Needed: 50,000 a year of the arm that carries a folding quadcopter's rear right motor. It swings 29.5° toward the tail. Datum: pin axis, x toward the motor, y toward the body, z from the ground; mm.

- Pin: 3.96 diameter, with a 10 mm flange at z 43.3. Cam plate below: top z 34.
- Detent: a 48 N sprung cam from below at z 34.1, lobes 0.7 high out to radius 4.6, 14.5° from x when open, 165° when folded.
- Body roof: z 43.8 over the root, ending along the line x = 1.07y + 16.9 when folded.
- Body stop: a wall at x −13.5, from y 3.4 on, above z 38.3; 141 N.
- Folded stop: the side of the body's tail, which the cover's edge meets near x 95.
- Motor: axis (126.5, −1.4), face z 45.3, four M2 on a 12 circle, bell 21 across.
- Cover from below: 1.7 screws at (37, −2), (94, −2), (134.4, −1).
- Three 1.1 wires and a lamp pair leave near the pin.
- At the motor: 2.2 N thrust, 15 N by hand, sideways or down.

With 15 N at 126.5 mm the root sees 1.9 N·m, and there the body's roof leaves only 9 mm of height. So the channel's side walls are 2.2 mm thick as far as x 23 and thin to 1.2 mm by x 35. PA6-GF30 gives the stiffness, and the open underside lets the arm leave the mould without a long core.

The top steps up along the slanted edge of the roof, so the folded arm clears it by at least 0.2 mm and gains full depth outside. It comes to rest on the body's tail.

A hollow heel reaches 15 mm behind the pin and meets the body's wall when the arm is open. That long a lever keeps the stop force to 141 N.

The knuckle is reamed to 4 mm. Notches in its underside lie 4.5° past each end of the swing, so the cam holds the arm against its stops.

Crossed ribs under the back resist twist. A rounded notch beside the knuckle lets the wires out close to the pin, where folding moves them least. The two edges where its ceiling meets the wall's faces have a 0.5 mm round: left square, they can chafe the wires that bend over them.

CAD program (build123d, mm):

```python
"""Rear right arm."""

import math
from functools import cache
from typing import NamedTuple
from build123d import *

SIDES = (1, -1)
WALL = 1.2
DRAFT = 1  # on walls
BOSS_DRAFT = 0.6  # on bosses, ribs and bores
TIGHT_ROUND = 0.4
PILOT = 0.8  # of a thread-forming screw's diameter
BOSS = 3.6  # round the small screws
LEAD_IN = 0.3
SMALL_SCREW = 1.7
SHOULDER_ANGLE = 45
PIN_BORE = 4
KNUCKLE_R, KNUCKLE_BORE, KNUCKLE_HUB, KNUCKLE_TOP = 6.2, 5, 8, 43.3  # the bore's radius and the hub in the front one; the top of the rear one
WASHER = 0.8
LOWER_CHEEK = 15.9
PLATE_Z = 31.4
PLATE_ANGLE = 257
CAM_THICK = 1.4
LOBE_HEIGHT, LOBE_FOOT, LOBE_TIP, LOBE_FROM, LOBE_TO = 0.7, 3, 0.5, 2.4, 4.8  # the widths at its outer end; halfway along, the flanks rise 37 degrees
PRELOAD, CAM_LIFT = 4.5, 0.23  # each notch lies so many degrees beyond its stop, and the cam rests so far up its flank
SPRING_FITTED = 6.3
HEEL_REACH, HEEL_FLANK, HEEL_TIP = 15, 3.4, 3.6  # of the rear arm
FRONT_STOP = 10.2
STOREY_TOP, EXIT_TOP, EXIT_ROUND = 20.8, 35.8, 1  # of the wire way round the front knuckle's hub, and of the notch in the rear arm


class Arm(NamedTuple):
    angle: float  # from +x, open
    fold: float  # its swing toward the tail
    length: float  # from the pin to the motor
    offset: float  # of its bar from the pin
    half: float  # half its width
    top: tuple  # its back: along, height
    rim: tuple  # its lower edge, on which the cover lies
    cover: float  # where its cover begins, clear of the body
    screws: tuple  # of the cover, along the bar
    braces: tuple  # its crossed ribs, along the bar

    @property
    def cup(self):
        return self.top[-1][1]

    @property
    def sole(self):
        return self.rim[-1][1]


FRONT = Arm(-41, 121.9, 93, 0, 4.1, ((-9, 31.1), (12, 31.1), (80, 44)), ((-20, 18.6), (10, 18.6), (76, 32.6), (82.5, 21.2), (120, 21.2)),
            16, (26, 62), (18.5, 33, 40.3, 47.7, 55, 69.5))
REAR = Arm(62.5, 29.5, 126.5, -1.4, 4.6, ((-9, 48.4), (18, 48.4), (113, 53)), ((-20, 34.3), (21, 34.3), (32, 38.7), (109.5, 42.5), (116, 30.2), (154, 30.2)),
           24, (37, 94), (29, 45, 55.2, 65.5, 75.8, 86, 102))
ARM_DRAFT, ARM_BEVEL, ARM_FLARE, RIM_ROUND = 0.7, 0.9, 8, 4
STEP_AT, STEP_LEAN = 17.3, 18  # the rear arm's step, which lies along the shoulder when it is folded
ROOT_WALL, ROOT_TO, ROOT_RUN_OUT = 2.2, 23, 35  # the rear arm's walls are thicker under its step
BRACE_THICK, BRACE_DEPTH, BRACE_ANGLE = 0.9, 5, 40  # the crossed ribs under an arm's back
CUP_R, CUP_BORE, CUP_DEPTH, CUP_FLOOR, CUP_LIP = 12.25, 10.9, 7.7, 1.5, 0.4
COVER_SCREW_SIDE, COVER_BOSS, CUP_SCREW = -0.6, 2.4, 7.9
CUP_VENT_AT = 9.6
VENT_WIDTH = 1.4
LAMP_LIFT = 2.4
LAMP_THICK = 0.8
LAMP_Y = 0.4
MOTOR_CIRCLE = 12


def tan(degrees):
    return math.tan(math.radians(degrees))


def height(profile, along):
    """The height of a profile of straight runs."""
    (a, low), (b, high) = next((run for run in zip(profile, profile[1:]) if along <= run[1][0]), profile[-2:])
    return low + (high - low) * (min(along, b) - a) / (b - a)


def shifted(points, by):
    """A run of points, moved to its left."""
    ways = [(Vector(*b) - Vector(*a)).normalized() for a, b in zip(points, points[1:])]
    lefts = [Vector(-way.Y, way.X) for way in ways]
    moves = [(a + b) * (by / (1 + a.dot(b))) for a, b in zip([lefts[0], *lefts], [*lefts, lefts[-1]])]
    return [(x + move.X, y + move.Y) for (x, y), move in zip(points, moves)]


def corners(body, way, least=60):
    """The edges at which a body's faces turn by more than least: its outside corners if way is 1, its inside ones if -1."""
    meeting = {}
    for face in body.faces():
        for edge in face.edges():
            meeting.setdefault(edge, []).append((face.normal_at(edge @ 0.5), edge % 0.5))
    pairs = ((edge, *faces) for edge, faces in meeting.items() if len(faces) == 2)
    return ShapeList(edge for edge, (first, along), (second, _) in pairs if first.get_angle(second) > least and way * first.cross(second).dot(along) > 0)


def Post(d, root, tip, draft=BOSS_DRAFT, mode=Mode.ADD):
    """A drafted boss, or the hole that a core pin leaves: d across at the height tip, wider toward the height root."""
    way = Plane((0, 0, root), z_dir=(0, 0, tip - root))
    add(Solid.make_cone(d / 2 + abs(tip - root) * tan(draft), d / 2, abs(tip - root), way), mode=mode)


def Block(width, length, r, root, tip, draft=DRAFT, mode=Mode.ADD):
    """A drafted block or pocket with corner radius r: width x length at the height tip, wider toward the height root."""
    with BuildPart(mode=Mode.PRIVATE) as block:
        for z in (root, tip):
            grown = abs(tip - z) * tan(draft)
            with BuildSketch(Plane.XY.offset(z)):
                if r:
                    RectangleRounded(width + 2 * grown, length + 2 * grown, r + grown)
                else:
                    Rectangle(width + 2 * grown, length + 2 * grown)
        loft(ruled=True)
    add(block.part, mode=mode)


def Bore(d, low, high, mode=Mode.SUBTRACT):
    """A straight hole between two heights."""
    add(Solid.make_cylinder(d / 2, high - low, Plane.XY.offset(low)), mode=mode)


def arm_plan(arm, inset):
    """The bar and the cup with the flares between them, drafted upward."""
    with BuildPart() as plan:
        with BuildSketch(Plane.XY.offset(arm.rim[0][1] - 8)) as outline:
            grown = 8 * tan(ARM_DRAFT) - inset
            with Locations((0, arm.offset)):
                Rectangle(arm.length, 2 * (arm.half + grown), align=(Align.MIN, Align.CENTER))
            with Locations((arm.length, arm.offset)):
                Circle(CUP_R + grown)
            fillet(outline.vertices().filter_by_position(Axis.X, arm.length / 2, arm.length - 5), ARM_FLARE + inset)
        extrude(amount=36, taper=ARM_DRAFT)
    return plan.part


def arm_roof(arm, inset):
    """The arm's back, with a bevel along each edge that runs out in the flare; the channel inside has none."""
    flat = arm.half - ARM_BEVEL - 0.25
    rows = [(arm.top[0][0], flat), (arm.top[1][0], flat), (arm.length - 18, flat), (arm.top[2][0], flat + 2.5), (arm.length - 9, 15), (arm.length + 15, 15)]
    with BuildPart() as roof:
        for along, half in rows:
            z, half = height(arm.top, along) - inset, half + inset
            with BuildSketch(Plane.YZ.offset(along)):
                with Locations((arm.offset, z)):
                    Polygon((half, 0), (-half, 0), (-half - 36, -36), (half + 36, -36), align=None)
        loft(ruled=True)
    return roof.part


def under_arm(arm, drop=0):
    """All that lies below the arm's rim, or further down by drop."""
    with BuildPart() as below:
        with BuildSketch(Plane.XZ):
            with BuildLine():
                run = shifted(arm.rim, -drop)
                FilletPolyline(*run, radius=RIM_ROUND)
                Polyline(run[-1], (run[-1][0], -10), (run[0][0], -10), run[0])
            make_face()
        extrude(amount=30, both=True)
    return below.part


def arm_step(inset):
    """What the shoulder takes from the root of the rear arm."""
    with BuildPart() as step:
        with BuildSketch(Plane.XZ.rotated((0, 0, -SHOULDER_ANGLE))):
            foot, z = STEP_AT * math.cos(math.radians(SHOULDER_ANGLE)), KNUCKLE_TOP
            Polygon(*shifted([(-15, z), (foot, z), (foot + 10 * tan(STEP_LEAN), z + 10)], -inset), (-15, z + 10), align=None)
        extrude(amount=30, both=True)
    return step.part


def heel(inset):
    """The hollow lever behind the rear knuckle, which stops the open arm"""
    foot = REAR.rim[0][1] - 1
    with BuildPart() as lever:
        with BuildSketch(Plane.XY.offset(foot)):
            Polygon(*shifted([(-1, HEEL_FLANK), (-HEEL_REACH, HEEL_FLANK), (-HEEL_REACH, HEEL_FLANK - HEEL_TIP), (-1, -5)], inset), align=None)
        extrude(amount=KNUCKLE_TOP - inset - foot, taper=BOSS_DRAFT)
    return lever.part


def lobe(start=LOBE_FROM, end=LOBE_TO):
    """One lobe of a cam, on z = 0 and along x, with flanks that point at the pin; a longer one cuts a notch."""
    with BuildPart() as ridge:
        for along in (start, end):
            foot, tip = (width / 2 * along / LOBE_TO for width in (LOBE_FOOT, LOBE_TIP))
            with BuildSketch(Plane.YZ.offset(along)):
                Polygon((-foot, 0), (foot, 0), (tip, LOBE_HEIGHT), (-tip, LOBE_HEIGHT), align=None)
        loft(ruled=True)
    return ridge.part


def cam_face(arm):
    upper = REAR.rim[0][1] - CAM_LIFT
    return upper if arm is REAR else upper - SPRING_FITTED - 2 * CAM_THICK


def notched_face(arm):
    """The underside of the rear knuckle, or the floor of the bore in the front one."""
    return cam_face(arm) + (CAM_LIFT if arm is REAR else -CAM_LIFT)


def notches(arm):
    """One pair for the open arm and one for the folded"""
    with BuildPart() as cuts:
        with Locations(*[Pos(0, 0, notched_face(arm)) * Rot(0, 0, PLATE_ANGLE - arm.angle - swing) for swing in (-PRELOAD, arm.fold + PRELOAD)]), PolarLocations(0, 2):
            add(lobe(PIN_BORE / 2 - 0.2, LOBE_TO + 0.1), rotation=(180 * (arm is FRONT), 0, 0))
    return cuts.part


def cam_bore(inset=0):
    """The front knuckle's room for the lower cam, the spring and the cam plate's prongs."""
    with BuildPart() as bore:
        Post(2 * (KNUCKLE_BORE + inset), PLATE_Z + 0.5, notched_face(FRONT) - 3 * inset)
    return bore.part


def motor_pocket(arm, inset=0):
    with BuildPart() as pocket:
        with Locations((arm.length, arm.offset)):
            Post(2 * (CUP_BORE + inset), arm.cup + 1, arm.cup - CUP_DEPTH - inset)
        fillet(pocket.edges().group_by(Axis.Z)[0], CUP_FLOOR / 2 + inset)
    return pocket.part


def wire_window(arm):
    """From the channel into the motor's pocket."""
    with BuildPart() as window:
        with Locations((arm.length - 11.6, arm.offset)):
            Block(5.6, 4.8, 0, arm.cup - CUP_DEPTH - 2, arm.cup - CUP_DEPTH + 3, 3)
    return window.part


def wire_exit(arm):
    """Where the wires leave the arm for the body: round the front knuckle's hub, and under the rear arm's wall beside its knuckle"""
    foot = arm.rim[0][1] - 1
    with BuildPart() as gap:
        if arm is FRONT:
            with BuildSketch(Plane.XY.offset(foot)):
                Polygon((-8, -8), (0, -8), (0, -2), (10, -2), (10, 8), (-8, 8), align=None)
            extrude(amount=STOREY_TOP - foot, taper=3)
        else:
            with BuildSketch(Plane.XY.offset(foot)):
                Polygon((KNUCKLE_R + 0.8, -3), (16, -3), (16, 1), (11, 6), (2.5, 6), (KNUCKLE_R + 0.8, 2.2), align=None)
            extrude(amount=EXIT_TOP + 0.45 - foot, taper=3)  # leaves height for the rounds along the ceiling's edges
        fillet(gap.edges().group_by(Axis.Z)[-1], EXIT_ROUND / 2 if arm is FRONT else 1.5 * EXIT_ROUND)
        if arm is REAR:
            with BuildSketch(Plane.YZ), Locations((arm.offset + arm.half, EXIT_TOP)):
                RectangleRounded(ROOT_WALL + 0.05, 4, EXIT_ROUND / 2, align=(Align.MAX, Align.MIN))
            extrude(amount=20, mode=Mode.SUBTRACT)  # the wall over the notch, with round lower edges that don't chafe the wires
    return gap.part


def cover_screws(arm):
    """Each screw of an arm's cover: along, across, and the height at which the arm's boss ends."""
    along_bar = [(along, arm.offset + COVER_SCREW_SIDE, round(height(arm.rim, along) + COVER_BOSS, 1)) for along in arm.screws]
    return [*along_bar, (arm.length + CUP_SCREW, arm.offset + LAMP_Y, arm.sole + LAMP_LIFT + LAMP_THICK)]


def braces(arm):
    """Crossed ribs under the arm's back keep its open channel from twisting; the wires run beneath them"""
    length = 2 * (arm.half - 0.7) / math.sin(math.radians(BRACE_ANGLE))
    with BuildPart() as ribs:
        for along in arm.braces:
            with Locations(*[Pos(along, arm.offset) * Rot(0, 0, side * BRACE_ANGLE) for side in SIDES]):
                Block(length, BRACE_THICK, 0, arm.cup, height(arm.top, along) - BRACE_DEPTH - 1, BOSS_DRAFT)
        with BuildSketch(Plane.XZ):
            Polygon(*((along, z - BRACE_DEPTH) for along, z in arm.top[::-1]), (arm.top[0][0], 0), (arm.top[-1][0], 0), align=None)
        extrude(amount=10, both=True, mode=Mode.SUBTRACT)
    return ribs.part


def arm_form(arm, inset):
    """The bar and the cup as one solid, inset from their skin."""
    with BuildPart() as form:
        add(arm_plan(arm, inset))
        add(arm_roof(arm, inset), mode=Mode.INTERSECT)
        if arm is REAR:
            add(arm_step(inset), mode=Mode.SUBTRACT)
    return form.part


@cache
def arm_shell(arm):
    """An arm of the right side: a channel that is open below, between its knuckle and its motor cup."""
    foot = arm.rim[0][1]
    head = arm.top[0][1] if arm is FRONT else KNUCKLE_TOP
    with BuildPart() as room:
        add(arm_form(arm, WALL))
        if arm is REAR:
            with BuildSketch(Plane.XY.offset(foot - 1)), Locations((0, arm.offset)):
                wall = [(-2, arm.half - ROOT_WALL), (ROOT_TO, arm.half - ROOT_WALL), (ROOT_RUN_OUT, arm.half - WALL), (ROOT_RUN_OUT, arm.half), (-2, arm.half)]
                Polygon(*wall, align=None)
                Polygon(*((x, -y) for x, y in wall[::-1]), align=None)
            extrude(amount=18, taper=-BOSS_DRAFT, mode=Mode.SUBTRACT)
            add(heel(WALL))
        Post(2 * KNUCKLE_R - 0.6, 60, foot - 9, mode=Mode.SUBTRACT)
        with Locations((arm.length, arm.offset)):
            Post(2 * CUP_R - 0.4, 60, arm.cup - CUP_DEPTH - CUP_FLOOR, mode=Mode.SUBTRACT)
        for along, across, z in cover_screws(arm):
            with Locations((along, across)):
                Post(BOSS, 60, z, mode=Mode.SUBTRACT)
            with Locations((along, across - 2) if along < arm.length else (along + 2.4, across)):
                Block(2.4, 2.4, 0, 60, z + 0.2, BOSS_DRAFT, mode=Mode.SUBTRACT)  # ties the boss to the wall
        add(braces(arm), mode=Mode.SUBTRACT)
        if arm is FRONT:
            with Locations((FRONT_STOP, 0)):
                Block(2, 12, 0, head, STOREY_TOP + 1.6, BOSS_DRAFT, mode=Mode.SUBTRACT)  # backs the wall where it meets its stop
        rib_tips = lambda x: height(arm.top, x) - 3 if arm.braces[0] - 6 < x < arm.braces[-1] + 5 else height(arm.rim, x) + 3.6
        fillet(corners(room.part, 1).filter_by(lambda edge: edge.bounding_box().max.Z > rib_tips(edge.center().X)), TIGHT_ROUND)
    with BuildPart() as shell:
        add(arm_form(arm, 0))
        Post(2 * KNUCKLE_R - 0.25, foot - 1, head)
        if arm is REAR:
            add(heel(0))
        add(room.part, mode=Mode.SUBTRACT)
        add(under_arm(arm), mode=Mode.SUBTRACT)
        add([motor_pocket(arm), wire_window(arm), wire_exit(arm)], mode=Mode.SUBTRACT)
        if arm is FRONT:
            add(cam_bore(), mode=Mode.SUBTRACT)
            Post(KNUCKLE_HUB, STOREY_TOP + 0.5, LOWER_CHEEK + WASHER)  # stands on the thrust washer
        add(notches(arm), mode=Mode.SUBTRACT)
        Bore(PIN_BORE, LOWER_CHEEK, head)
        mouth = notched_face(arm) if arm is FRONT else head
        Post(PIN_BORE - 0.1, mouth, mouth - LEAD_IN, draft=45, mode=Mode.SUBTRACT)
        floor = arm.cup - CUP_DEPTH
        with Locations((arm.length, arm.offset)):
            Post(2 * CUP_BORE, arm.cup + 0.1, arm.cup - CUP_LIP, draft=45, mode=Mode.SUBTRACT)
            Bore(5, floor - 2, floor + 1)
            with PolarLocations(MOTOR_CIRCLE / 2, 4, 45):
                Bore(2.2, floor - 2, floor + 1)
            with Locations((0, CUP_VENT_AT), (0, -CUP_VENT_AT)):
                Block(5, VENT_WIDTH, 0.6, floor - 2, floor + 1, 0, mode=Mode.SUBTRACT)
        for along, across, z in cover_screws(arm):
            with Locations((along, across)):
                Post(PILOT * SMALL_SCREW - 0.1, z, z + 5.4, mode=Mode.SUBTRACT)
    return shell.part


result = arm_shell(REAR)
```
